This body is the cylinder and frame of a small angular gripper. Heights are from its base. A 25 mm piston at 8 bar bottoms at 20.74 mm; its head rests on a 20° cone from 47.9 mm, under a 26 mm circlip at 50 mm. A 25.97 mm driver slides between 51.6 and 69 mm. Two 5 mm jaws turn on 4 × 24 mm dowels at 72 mm, 16.3 mm either side of centre, each bearing 3.6 N m about any axis. From 58 mm up, a ring and cap leave 42.7 × 26.5 mm of room, but the ring's two keys, 6.1 mm wide, stand 41.1 mm apart in the middle of the narrow sides, the cap's shoulders round inward from about 74 mm, and its three ribs take up the middle 9 mm of both wide sides from 62.2 mm up; the cap's barbs hook at 55.2 mm, 13.5 mm out. Customers need M4 holes with 7 H8 seats, 25 mm apart, in the base and at 7.5 mm in both wide faces, two M5 ports in one narrow face, and a switch T-slot in each narrow face, 5.2 mm at the mouth, 6.5 mm inside and 5 mm deep. Behind each port's thread a throttle is pressed in, 2.56 mm in diameter and 3 mm long under a head 3.8 mm in diameter and 0.8 mm high. Yearly need: 4,000.

The switch slots run lengthwise, so at 4,000 a year I saw the body from an extruded 6061 profile that already has them. It is then bored, milled and hard anodised all over. The layer makes a running surface for piston, driver and jaws, and those fits are cut 0.025 mm over size for it.

The bore is blind, which leaves 20.7 mm of solid base for threads and the lower air duct. Under pressure its walls at the wide faces are 2.2 mm, and 1.7 mm where the upper duct ends in an undercut. That has ramps, so a seal going in meets no sharp edge.

Above 58 mm a neck of 42.2 × 26 mm fits inside the cap. The 26 mm mouth would leave a skin at most on its wide sides, so I cut 14 mm windows there. Four posts remain, forked 5.05 mm wide after coating to guide the jaws. Each dowel stands on a floor with a 2 mm knock-out hole.

The model, in CadQuery:

```python
"""Housing."""

from math import cos, floor, radians, sin, sqrt, tan
import cadquery as cq

WIDTH = 45.7
THICK = 29.5
CROWN_R, CORNER_R = 65, 1  # the narrow faces are crowned
EDGE = 0.3  # broken edges and lead-ins
LEAD = 20
COAT = 0.025  # hard anodising closes the housing's bores and slots by so much; they are drawn as machined


def ramp(d0, d1, angle=LEAD):
    """Length of a cone between two diameters."""
    return abs(d1 - d0) / 2 / tan(radians(angle))


SHOULDER_Z = 58
SLOT_MOUTH, SLOT_W, SLOT_LIP, SLOT_DEPTH, SLOT_R, SLOT_FLOOR_R = 5.2, 6.5, 2, 5, 0.3, 0.6  # T-slot for type 8 cylinder switches
MOUNT_PITCH, MOUNT_Z, MOUNT_D, MOUNT_DRILL = 25, 7.5, 4, 3.3  # M4
SEAT_D, SEAT_DEPTH, SEAT_EDGE = 7, 1.6, 0.2  # 7 H8 for ZBH-7 centring sleeves
MOUNT_THREAD, MOUNT_HOLE = 11.5, 14  # depths from the face
PORT_D, PORT_DRILL, PORT_Y, PORT_ZS = 5, 4.2, -9, (11.7, 43.5)  # M5 x 0.8 air ports: open, close
SPOT_W, SPOT_X, SPOT_R = 9.5, -21.4, 0.2
PORT_THREAD, PORT_DEPTH = 5, 6.5
DUCT_D, THROTTLE_SEAT_D, THROTTLE_SEAT_L = 1.5, 2.5, 3.4
RISER_D, RISER_X, RISER_Z = 5, -3.5, 10.2  # leads the lower duct up to the bore's floor
BORE_D, MOUTH_D, LEAD_Z = 25, 26, 47.9  # H7; the seals pass the mouth untouched and are squeezed by the cone above LEAD_Z
RELIEF_W, RELIEF_BACK = 1.9, 30  # the upper duct ends in an undercut as wide as the mouth, so no seal meets its edge
CLIP_Z, CLIP_GROOVE_D, CLIP_GROOVE_W = 50, 27.2, 1.3  # DIN 472 for a 26 bore
NECK_W, NECK_T, NECK_R, NECK_TOP, NECK_LEAD = 42.2, 26, 1, 77, 0.8  # four posts under the cap
FORK_PLAY, BEVEL_H, BEVEL = 0.05, 4, 30  # the posts guide the jaws' flats, and are bevelled under the cap's shoulders
WINDOW_W = 14  # between the posts, where the bore would leave a skin
CATCH_Z, CATCH_W, CATCH_D, CATCH_RUN = 55.2, 2, 16, 3.5  # two short pockets for the cap's barbs, which can't take the circlip
PIVOT_SEAT_D, PIVOT_REAMED, PIVOT_DRILL, PIVOT_DEPTH, KNOCK_D = 4.025, 24, 3.85, 24.5, 2  # a push fit, to a floor with a knock-out hole
PIVOT_X = 16.3
PIVOT_Z = 72
JAW_T = 5
ARM = 13
ARM_DROP = 42
OVERCLOSE, SWING = 2, 20  # shut, each jaw stands 2 degrees past parallel
FORK_W = JAW_T + FORK_PLAY + COAT
SLOPE = 45


def drive_pin(opened):
    """Centre (x, z) of the drive pin of the jaw at +X, opened by so many degrees from shut."""
    drop = radians(ARM_DROP + OVERCLOSE - opened)
    return PIVOT_X - ARM * cos(drop), PIVOT_Z - ARM * sin(drop)


(PIN_X, PIN_Z), (PIN_OPEN_X, PIN_OPEN_Z) = drive_pin(0), drive_pin(SWING)
STROKE = floor(100 * (PIN_OPEN_Z - PIN_Z + (PIN_X - PIN_OPEN_X) * tan(radians(SLOPE)))) / 100
HEAD_H = 9
CLIP_T = 1.2
CLIP_GROOVE_Z = CLIP_Z + CLIP_T - CLIP_GROOVE_W  # the air holds the circlip against the upper flank
HEAD_Z = CLIP_Z - HEAD_H
PISTON_H = 12
DISC_H = 2
FLOOR_Z = HEAD_Z - STROKE - DISC_H - PISTON_H
UP = (True, True, False)
MOUNT_XS = (-MOUNT_PITCH / 2, MOUNT_PITCH / 2)


def sag(radius, offset):
    """How far an arc has fallen at that offset from its crest."""
    return radius - sqrt(radius**2 - offset**2)


def cone(d, angle=140):
    """Height of a drill's point."""
    return d / 2 / tan(radians(angle / 2))


def outline(width, thick, corner, height, z=0):
    """The gripper's section, extruded: flat wide faces and crowned narrow ones."""
    x, y = width / 2 - sag(CROWN_R, thick / 2), thick / 2
    return (
        cq.Workplane("XY", origin=(0, 0, z))
        .moveTo(x, -y)
        .threePointArc((width / 2, 0), (x, y))
        .lineTo(-x, y)
        .threePointArc((-width / 2, 0), (-x, -y))
        .close()
        .extrude(height)
        .edges("|Z")
        .fillet(corner)
    )


def extrusion():
    """The housing's extruded profile, with a switch slot in each narrow face."""
    mouths = cq.Workplane("XY").rarray(WIDTH, 1, 2, 1).rect(2 * SLOT_LIP, SLOT_MOUTH).extrude(NECK_TOP)
    slots = (
        cq.Workplane("XY")
        .rarray(WIDTH - SLOT_LIP - SLOT_DEPTH, 1, 2, 1)
        .rect(SLOT_DEPTH - SLOT_LIP, SLOT_W)
        .extrude(NECK_TOP)
    )
    floor_x = WIDTH / 2 - SLOT_DEPTH + SLOT_R
    return (
        outline(WIDTH, THICK, CORNER_R, NECK_TOP)
        .cut(mouths)
        .cut(slots)
        .edges("|Z")
        .filter(lambda e: abs(e.Center().y) < SLOT_W and abs(e.Center().x) > floor_x)
        .fillet(SLOT_R)
        .edges("|Z")
        .filter(lambda e: abs(e.Center().x) < floor_x)
        .fillet(SLOT_FLOOR_R)
    )


def turned(points):
    """A solid of revolution about Z from (diameter, z) corners."""
    return cq.Workplane("XZ").polyline([(d / 2, z) for d, z in points]).close().revolve(360, (0, 0), (0, 1))


def mounting_hole(drilled):
    """Sleeve seat and M4 thread, from a face at z = 0 downward."""
    return turned([
        (0, 0), (SEAT_D + COAT + 2 * SEAT_EDGE, 0), (SEAT_D + COAT, -SEAT_EDGE), (SEAT_D + COAT, -SEAT_DEPTH),
        (MOUNT_D + 2 * SEAT_EDGE, -SEAT_DEPTH), (MOUNT_D, -SEAT_DEPTH - SEAT_EDGE), (MOUNT_D, -MOUNT_THREAD),
        (MOUNT_DRILL, -MOUNT_THREAD), (MOUNT_DRILL, -drilled), (0, -drilled - cone(MOUNT_DRILL))])


def air_port(duct):
    """M5 thread, throttle seat and duct, from the spot face at z = 0 downward."""
    seat = PORT_DEPTH + THROTTLE_SEAT_L
    return turned([
        (0, 0), (PORT_D + 2 * EDGE, 0), (PORT_D, -EDGE), (PORT_D, -PORT_THREAD), (PORT_DRILL, -PORT_THREAD),
        (PORT_DRILL, -PORT_DEPTH), (THROTTLE_SEAT_D, -PORT_DEPTH), (THROTTLE_SEAT_D, -seat),
        (DUCT_D, -seat - cone(THROTTLE_SEAT_D - DUCT_D)), (DUCT_D, -duct), (0, -duct - cone(DUCT_D))])


def bore_profile():
    """(diameter, z) corners from the top down: mouth, lead-in, the head's land, the duct's undercut and the cylinder."""
    bore, mouth = BORE_D + COAT, MOUTH_D + COAT
    low, high = PORT_ZS[1] - RELIEF_W / 2, PORT_ZS[1] + RELIEF_W / 2
    return [(mouth + 2 * EDGE, NECK_TOP), (mouth, NECK_TOP - EDGE), (mouth, LEAD_Z + ramp(bore, mouth)), (bore, LEAD_Z),
            (bore, high + ramp(bore, mouth, RELIEF_BACK)), (mouth, high), (mouth, low), (bore, low - ramp(bore, mouth)), (bore, FLOOR_Z)]


def pivot_seat():
    """Reamed through both posts to a flat floor, from the neck's face at z = 0 downward."""
    d = PIVOT_SEAT_D + COAT
    return turned([
        (0, 0), (d + 2 * EDGE, 0), (d, -EDGE), (d, -PIVOT_REAMED), (PIVOT_DRILL, -PIVOT_REAMED), (PIVOT_DRILL, -PIVOT_DEPTH),
        (KNOCK_D, -PIVOT_DEPTH), (KNOCK_D, -NECK_T), (0, -NECK_T)])


DUCT_L = RISER_X - RISER_D / 4 - SPOT_X
PORT_FACE = cq.Plane(origin=(SPOT_X, PORT_Y, 0), xDir=(0, 0, 1), normal=(-1, 0, 0))
CATCH_Y = (CLIP_GROOVE_D - CATCH_D) / 2

neck = (
    outline(NECK_W, NECK_T, NECK_R, NECK_TOP - SHOULDER_Z, SHOULDER_Z)
    .faces(">Z")
    .edges()
    .chamfer(NECK_LEAD)
)
stepped = cq.Workplane("XY").box(2 * WIDTH, 2 * THICK, SHOULDER_Z, centered=UP).union(neck)
housing = extrusion().faces("<Z").edges().chamfer(SEAT_EDGE).intersect(stepped)

# Forks for the jaws, opened beside them for the ring's keys, and the windows between the posts
shoulder = cq.Workplane("XY", origin=(0, 0, SHOULDER_Z))
housing = (
    housing
    .cut(shoulder.box(WIDTH, FORK_W, NECK_TOP, centered=UP, combine=False))
    .cut(
        cq.Workplane("XY", origin=(0, 0, SHOULDER_Z))
        .rarray(WIDTH - SLOT_LIP, 1, 2, 1)
        .box(SLOT_DEPTH, SLOT_W, NECK_TOP, centered=UP)
    )
    .cut(shoulder.box(WINDOW_W, THICK, NECK_TOP, centered=UP, combine=False))
)
fork_edges = (
    cq.Workplane("YZ")
    .polyline([
        (-FORK_W / 2 - EDGE, NECK_TOP), (FORK_W / 2 + EDGE, NECK_TOP),
        (FORK_W / 2, NECK_TOP - EDGE), (-FORK_W / 2, NECK_TOP - EDGE)])
    .close()
    .extrude(WIDTH, both=True)
)
bevel = (
    cq.Workplane("XZ", origin=(NECK_W / 2, 0, NECK_TOP - BEVEL_H))
    .transformed(rotate=(0, 0, BEVEL))
    .rect(BEVEL_H, 2 * BEVEL_H, centered=False)
    .extrude(THICK, both=True)
)
housing = housing.cut(fork_edges).cut(bevel).cut(bevel.rotate((0, 0, 0), (0, 0, 1), 180))
for x in (-PIVOT_X, PIVOT_X):
    housing = housing.cut(pivot_seat().rotate((0, 0, 0), (1, 0, 0), -90).translate((x, NECK_T / 2, PIVOT_Z)))

# Blind bore, with the circlip's groove and the pockets for the cap's barbs
housing = housing.cut(turned([(0, NECK_TOP), *bore_profile(), (0, FLOOR_Z)]))
housing = housing.cut(
    cq.Workplane("XY", origin=(0, 0, CLIP_GROOVE_Z)).circle(CLIP_GROOVE_D / 2).extrude(CLIP_GROOVE_W)
)
for y in (-CATCH_Y, CATCH_Y):
    housing = housing.cut(
        cq.Workplane("XY", origin=(0, y, CATCH_Z)).slot2D(CATCH_RUN + CATCH_D, CATCH_D).extrude(-CATCH_W)
    )

# Mounting holes in the base and through the wide faces
for x in MOUNT_XS:
    housing = housing.cut(mounting_hole(MOUNT_HOLE).rotate((0, 0, 0), (1, 0, 0), 180).translate((x, 0, 0)))
for x in MOUNT_XS:
    for s in (1, -1):
        housing = housing.cut(
            mounting_hole(THICK / 2 + 1)
            .rotate((0, 0, 0), (1, 0, 0), -s * 90)
            .translate((x, s * THICK / 2, MOUNT_Z))
        )

# Air ports, with spot faces that run out at the edge
for z in PORT_ZS:
    spot = (
        cq.Workplane(PORT_FACE)
        .center(z, -SPOT_W / 2)
        .slot2D(2 * SPOT_W, SPOT_W, 90)
        .extrude(SLOT_LIP)
        .faces(">X")
        .edges()
        .fillet(SPOT_R)
    )
    port = air_port(DUCT_L).rotate((0, 0, 0), (0, 1, 0), -90).translate((SPOT_X, PORT_Y, z))
    housing = housing.cut(spot).cut(port)
riser = turned([(0, RISER_Z - cone(RISER_D)), (RISER_D, RISER_Z), (RISER_D, FLOOR_Z), (0, FLOOR_Z)])
housing = housing.cut(riser.translate((RISER_X, PORT_Y, 0)))

result = housing
```
